Each end of a vise's sliding hand bar carries one of these, so 8,000 are needed a year. It stops the bar from falling out of an 11.2 mm hole in the screw's head, and it is what the palm meets when the user pushes with 150 N. The bar is 11 mm in diameter; its end is flat, with an M6 thread 12 mm deep behind an 8 mm countersink, and thread lock is used. When the short end of the bar points down, the drill table is 32 mm below the head, and the part must pass over it. Expect oil, chips and knocks.

Small, round and needed by the thousand, this is a cold heading job. Head and stud are formed in one from C10C wire, the M6 thread is rolled, and the part is chromed.

The head is 18 mm in diameter, so it cannot enter the 11.2 mm hole. At 9 mm high it clears the table by 23 mm when the short end points down.

Both rims are rounded to 4 mm. That is kind to the palm and leaves a 10 mm flat underneath, which seats on the bar's end around the 8 mm countersink.

The stud is 10 mm long and stops short of the end of the 12 mm thread, so the head always seats first. It needs no undercut, because the countersink makes room for the thread's run-out.

The model, in FreeCAD:

```python
"""Knob."""

import FreeCAD as App
import Part
from FreeCAD import Vector

KNOB_D, KNOB_H, KNOB_R = 18, 9, 4
STUD_D = 6
STUD_L = 10

knob = Part.makeCylinder(KNOB_D / 2, KNOB_H)
rims = [e for e in knob.Edges if isinstance(e.Curve, Part.Circle)]
knob = knob.makeFillet(KNOB_R, rims)
stud = Part.makeCylinder(STUD_D / 2, STUD_L, Vector(0, 0, -STUD_L))

result = knob.fuse(stud).removeSplitter()
Part.show(result)
```
